The cap closes the upper rear of a toy's battery box, over a small switch board. It goes on by hand, without screws; 50,000 a year.

Datum: x from the box's middle, y up, z rearward from the box's front. Millimetres.

- The box is 33 wide, its top at y = 49.5 and its rear at z = 17.2. The rear edges are rounded 4, the ends 2. The cap meets it at z = 10.8.
- Below y = 34.3 a sliding cover continues the shape. Its corner tongues reach up to y = 36.8, 1.35 inside the outer surface.
- The board's underside is at z = 8.6. At y = 41.6 it has side notches 6.1 wide, with edges at x = ±13.
- The switch knob, 3.6 square, sits at (0, 41.6), moves ±2.5 along x and stands out to the rear.
- A plug, 4.5 high, centred at z = 5.7, lies in a top notch 7.2 wide. The notch must be closed behind it.

The board is already fixed in the box, so the cap can hold on to it. Two hooks, 6 mm wide, pass through the side notches and snap under the board.

Each hook is 1.1 mm thick, springs over about 6 mm and has to give 0.45 mm. The strain is 3 × 1.1 × 0.45 / (2 × 6²) = 2 %, which suits ABS for a part that goes on once. The barbs are square, so a pull doesn't free the cap. Behind each hook there is 1.1 mm of room to spring into.

The shell carries on the box's rounding with a 1.2 mm wall, thin enough for the cover's tongues to slide in behind it. Its lower edge is at y = 34.35.

The window is 9.6 by 4.2 mm. That is the knob plus its full travel, with 0.5 mm to spare at each end. A tab 7.1 mm wide runs forward from the top wall to z = 8.15 and fills the notch behind the plug, 0.2 mm clear of it.

The cap is injection moulded. The hooks' barbs are undercut, so slides free them.

The part in CadQuery (millimetres):

```python
"""Switch cap."""

import math
import cadquery as cq

DRAFT = 1
EDGE = 0.25
PLAY = 0.2
RIB_DRAFT = 0.6
BOX_WIDE, BOX_BOTTOM, BOX_TOP, BOX_DEEP = 33, -23, 49.5, 17.2
BOX_SEAM, CAP_FROM, BOX_WALL = 10.8, 34.3, 1.2
BOX_FRONT_R, BOX_REAR_R, BOX_END_R = 7, 4, 2
LEAD_Z, LEAD_NOTCH = 5.7, 7.2
BOARD_Y = 41.6
BOARD_Z = 8.6
BOARD_NOTCH_X = 13
HOOK_WIDE, HOOK_THICK, HOOK_BARB, HOOK_NOSE, HOOK_ROOT = 6, 1.1, 0.45, 1.5, 14.4  # the cap's hooks pass through those notches and snap under the board
HOOK_X, HOOK_CATCH = BOARD_NOTCH_X + 0.1, BOARD_Z - 0.05
SWITCH_TRAVEL = 2.5
KNOB = 3.6
PLUG_BACK = (5.8, 2, 4.5)


def tapered(outline, start, end, draft=DRAFT):
    """The outline carried from z = start to z = end, narrowing by the draft."""
    prism = outline.extrude(abs(end - start), taper=draft)
    if end < start:
        prism = prism.mirror("XY")
    return prism.translate((0, 0, start))


def oblong(x0, x1, y0, y1):
    return cq.Workplane("XY").moveTo((x0 + x1) / 2, (y0 + y1) / 2).rect(abs(x1 - x0), abs(y1 - y0))


def box_shell(face, radius, inset=0):
    """The box from its seam to its front or rear face; with an inset, the room inside."""
    way = math.copysign(1, face - BOX_SEAM)
    outer, seam = (">Z", "<Z") if way > 0 else ("<Z", ">Z")
    outline = oblong(inset - BOX_WIDE / 2, BOX_WIDE / 2 - inset, BOX_BOTTOM + inset, BOX_TOP - inset)
    return (
        tapered(outline, BOX_SEAM, face - way * inset)
        .faces(outer).edges("|Y").fillet(radius - inset)
        .faces("<Y or >Y").edges(f"not {seam}").fillet(BOX_END_R - inset)
    )


def rear_slice(y0, y1):
    return tapered(oblong(-BOX_WIDE, BOX_WIDE, y0, y1), BOX_SEAM, BOX_DEEP + 1)


def rear_shell(y0, y1):
    return (
        box_shell(BOX_DEEP, BOX_REAR_R)
        .cut(box_shell(BOX_DEEP, BOX_REAR_R, BOX_WALL))
        .intersect(rear_slice(y0, y1))
    )


def cap_hook():
    back, crest, nose = HOOK_X + HOOK_THICK, BOARD_NOTCH_X - HOOK_BARB, HOOK_CATCH - HOOK_NOSE
    room = box_shell(BOX_DEEP, BOX_REAR_R, BOX_WALL / 2).union(box_shell(0, BOX_FRONT_R, BOX_WALL / 2))
    return (
        cq.Workplane("XZ")
        .polyline([(HOOK_X, BOX_DEEP), (HOOK_X, HOOK_CATCH), (crest, HOOK_CATCH), (crest, HOOK_CATCH - EDGE), (HOOK_X + 0.15, nose), (back - 0.05, nose),
                   (back + 0.05, HOOK_ROOT), (BOX_WIDE / 2, HOOK_ROOT), (BOX_WIDE / 2, BOX_DEEP)])
        .close()
        .extrude(HOOK_WIDE, both=True)
        .intersect(tapered(oblong(0, BOX_WIDE, -HOOK_WIDE / 2, HOOK_WIDE / 2), BOX_DEEP, nose, RIB_DRAFT))
        .intersect(room)  # its root ends in the cap's wall
    )


window = (
    cq.Workplane("XY")
    .moveTo(0, BOARD_Y)
    .rect(KNOB + 2 * SWITCH_TRAVEL + 1 - 2 * 0.4, KNOB + 0.6 - 2 * 0.4)
    .offset2D(0.4)
)
cap = (
    rear_shell(CAP_FROM + 0.05, BOX_TOP + 1)
    .cut(tapered(window, BOX_DEEP, BOX_DEEP - BOX_WALL))
    .union(tapered(oblong(-LEAD_NOTCH / 2 + 0.05, LEAD_NOTCH / 2 - 0.05, BOX_TOP - BOX_WALL, BOX_TOP), BOX_SEAM, LEAD_Z + PLUG_BACK[2] / 2 + PLAY))  # closes the notch behind the plug
)
hook = cap_hook()
for angle in (0, 180):
    cap = cap.union(hook.rotate((0, 0, 0), (0, 0, 1), angle).translate((0, BOARD_Y, 0)))

result = cap
```
